We need the piece that carries crane load from a lifting eye into the front of a ride-on concrete screed. It stands on the machine's centreline, inside a shallow box.

Datum: the rear face of a 100 mm square crossbeam, and the top of the floor plate behind it.
- The floor is flat for 189 mm behind the beam, then bends down.
- The underside of the 4 mm deck is 87 mm above the floor.
- The eye stands on the deck, its foot running from 34 to 154 mm behind the beam.
- Hose openings in the deck start 50 mm to either side.

The eye pulls straight up with 6 kN; allow 12 kN for snatching. Rain and wash water get in. 150 a year.

The pull sits on a thin deck, so it needs a deep web straight below that leads to the crossbeam. A plain S235 plate on edge does this. It is laser cut, welded in and powder coated with the frame.

It fills the full 87 mm between floor and deck, and runs 169 mm back from the beam. That is 15 mm past the eye's foot, and still 20 mm short of the floor's bend.

For thickness I ignore help from deck and floor. The eye's centre is 94 mm behind the beam, so 12,000 x 94 = 1.13 kN m. A 6 mm plate has 6 x 87² / 6 = 7,570 mm³, which gives 149 N/mm² against a yield of 235.

There are no holes or bends, and 6 mm takes nothing from the hose openings.

The part in build123d (millimetres):

```python
"""Nose rib, in the machine's place: x runs from the front axle to the tail, z up from the ground.

The crossbeam's rear face lies at x = -714, the top of the floor at z = 745.
"""

from build123d import *

BELLY = 450
BELLY_T = 3
MAST_X = -764
CROSSBEAM = 100
DECK = 836
CROSSBEAM_BACK = MAST_X + CROSSBEAM / 2
NOSE = [(CROSSBEAM_BACK, DECK - CROSSBEAM + 6), (-525, DECK - CROSSBEAM + 6), (-330, BELLY), (118, BELLY), (-262, DECK), (CROSSBEAM_BACK, DECK)]  # the box from the side; the first corner lies on the floor's underside
ADD = Mode.ADD
PLANES = {"x": Plane.YZ, "y": Plane.XZ, "z": Plane.XY}


def sweep_sketch(draw, axis, start, end, mode):
    """Extrudes what draw() sketches. axis: "x" (sketch in y, z), "y" (in x, z), "z" (in x, y) or a plane."""
    base = PLANES[axis] if isinstance(axis, str) else axis
    way = Vector(0, 1, 0) if isinstance(axis, str) and axis == "y" else base.z_dir
    with BuildSketch(Plane(base.origin + way * start, x_dir=base.x_dir, z_dir=base.z_dir)) as sketch:
        draw(sketch)
    extrude(sketch.sketch, amount=end - start, dir=way, mode=mode)


def pad(axis, corners, start, end, mode=ADD):
    """A prism on an outline; a corner's third number is its radius."""
    def draw(sketch):
        Polygon(*[c[:2] for c in corners], align=None)
        for c in corners:
            if c[2:] and c[2]:
                fillet(sketch.vertices().sort_by_distance((*c[:2], 0))[0], c[2])
    sweep_sketch(draw, axis, start, end, mode)


def block(axis, first, second, start, end, radius=0, mode=ADD):
    (a, b), (c, d) = first, second
    pad(axis, [(a, c, radius), (b, c, radius), (b, d, radius), (a, d, radius)], start, end, mode)


with BuildPart() as rib:
    block("y", (CROSSBEAM_BACK, -545), (NOSE[0][1] + BELLY_T, DECK - 4), -3, 3)

result = rib.part
```
